Top plate of a classroom robot car that pupils wire from above. Origin at the car's middle, nose toward -y, mm.

- Stands on six M3 posts at (±52, ±88) and (±54.5, 0). Wheels of 67 diameter, inner faces at x = ±51.5 and axles at y = ±44, rise past it.
- Controller, M3: (16.7, 20.8), (-35.3, 15.7), (-35.3, -12.3), and a fourth hole at y = -27.5 with x = 16.7 or 15.5, depending on the board. Pupils must see where it goes.
- Cell holder, M3: (±27, 57.5) and (±27, 77.5).
- Servo hung by its lugs: body 12.2 x 23 (long side along y) at (0, -72.5), M2 screws 28 apart along y, lead leaving the front end.
- Infrared receiver, M2: (27.1, -73.7) and (37.5, -73.7), with soldered leads below it around (32.3, -62).
- 18 plugged leads go down near (0, -43), and eight near (21, 45).
- A hand presses 20 N in the middle.
- Yearly need: 1,000.

I cut this from 3 mm plywood by laser, which also scores a rough outline of the controller 0.3 mm deep, up to 4.5 mm off the board's edge, so pupils see where the board goes without a printed label.

The worst bending is across the middle posts, 109 mm apart: 20 N x 109 / 4 = 545 N mm. On a 50 mm strip with 2.7 mm left under the score (61 mm³) that is 9 MPa, which is acceptable.

The servo's window is 12.6 x 23.4 mm, with a notch at the front for the lead. Its screw holes would leave a bridge of only about 1 mm to the window, so I let them run into it as slots. The controller's fourth hole is a slot 1.27 mm longer than a round hole, and takes either board.

The leads pass through a 24 mm hole and a 22 x 14 mm slot, wide enough to feed the plugs through one after another. A small window clears the receiver's solder joints. The waist is 100 mm wide, 1.5 mm from the wheels. Seven 5 mm nose holes and one M3 hole stay free.

CAD program (build123d, mm):

```python
"""Upper deck."""

from build123d import *

ply = 3
m3_clear = 3.4
m2_clear = 2.4
deck_length = 229
deck_width = 100
nose_r = 75
wheel_bay = 167
corner_r = 1.5
tab_span = 137
tab_width = 11
nose_hole_d = 5
nose_hole_pitch = 8
nose_hole_count = 7
nose_hole_y = -102
corner_post = (52, 88)
middle_post_x = 54.5
cable_hole_d = 24
cable_hole_y = -43
rear_slot = (22, 14)
rear_slot_at = (21, 45)
spare_hole_upper = (25, -26)
score_width = 0.15
score_depth = 0.3
score_line = [(-10, -34.5), (-35, -34.5), (-36.5, -33), (-36.5, -21), (-39, -18.5), (-39, 17), (-36.5, 19.5),
              (-36.5, 22), (33, 22), (33, -34.5), (10, -34.5)]  # marks the controller's place
pan_y = -78
servo_body = (12.2, 23)
servo_play = 0.4
servo_notch = (4.6, 1.5)  # in the deck's window, for the servo's lead: width, and depth from the end of the servo's body
servo_offset = 5.5
servo_hole_pitch = 28
uno_origin = (30.7, 23.3)
uno_holes = [(13.97, 2.54), (66.04, 7.62), (66.04, 35.56),
             (13.97, 50.8)]  # the last stands further from its socket, to pass a screw head
uno_hole_shift = 1.27  # the deck has a slot there, which takes the R3's own hole as well
ir_at = (32.3, -67)
ir_holes = [(-5.2, -6.7), (5.2, -6.7)]
ir_header_y = 7
ir_eye_y = 3
ir_relief = (9, 7)  # window in the deck for the soldered leads
holder_y = 62.5
standoff_spots = [(x, y) for x in (-27, 27) for y in (-5, 15)]
sides = (-1, 1)
post_spots = [(s * x, y) for s in sides
              for x, y in ((corner_post[0], -corner_post[1]), (middle_post_x, 0), corner_post)]
uno_spots = [(uno_origin[0] - u, uno_origin[1] - v) for u, v in uno_holes]
holder_spots = [(-x, holder_y + y) for x, y in standoff_spots]
ir_spots = [(ir_at[0] + x, ir_at[1] + y) for x, y in ir_holes]


def deck_outline():
    """Arched ends, a waist between the wheels, and a tab for each middle post."""
    with BuildSketch() as outline:
        with Locations((0, deck_length / 2 - nose_r), (0, nose_r - deck_length / 2)):
            Circle(nose_r)
        Rectangle(3 * nose_r, wheel_bay, mode=Mode.SUBTRACT)
        Rectangle(deck_width, wheel_bay)
        fillet(outline.vertices().filter_by(lambda v: abs(v.X) > deck_width / 2 + 1), corner_r)
        SlotOverall(tab_span, tab_width)
        with Locations(*post_spots):
            Circle(m3_clear / 2, mode=Mode.SUBTRACT)
    return outline.sketch


def nose_holes():
    return [((k - (nose_hole_count - 1) / 2) * nose_hole_pitch, nose_hole_y) for k in range(nose_hole_count)]


with BuildPart() as deck:
    extrude(deck_outline(), amount=ply)
    with Locations(*nose_holes()):
        Hole(nose_hole_d / 2)
    with Locations((0, cable_hole_y)):
        Hole(cable_hole_d / 2)
    with Locations(spare_hole_upper, *uno_spots[:3], *holder_spots):
        Hole(m3_clear / 2)
    with Locations(*ir_spots):
        Hole(m2_clear / 2)
    with BuildSketch():
        with Locations(rear_slot_at):
            SlotOverall(*rear_slot)
        with Locations((0, pan_y + servo_offset)):
            Rectangle(servo_body[0] + servo_play, servo_body[1] + servo_play)
            SlotCenterToCenter(servo_hole_pitch, m2_clear, rotation=90)  # the screws' holes open into the window
            Rectangle(servo_notch[0], servo_body[1] / 2 + servo_notch[1], align=(Align.CENTER, Align.MAX))
        with Locations((uno_spots[3][0] - uno_hole_shift / 2, uno_spots[3][1])):
            SlotCenterToCenter(uno_hole_shift, m3_clear)
        with Locations((ir_at[0], ir_at[1] + (ir_header_y + ir_eye_y) / 2)):
            RectangleRounded(*ir_relief, 1.5)
    extrude(amount=ply, mode=Mode.SUBTRACT)
    with BuildSketch(Plane.XY.offset(ply)):
        with BuildLine():
            Polyline(*score_line)
            offset(amount=score_width / 2)
        make_face()
    extrude(amount=-score_depth, mode=Mode.SUBTRACT)

result = deck.part
```
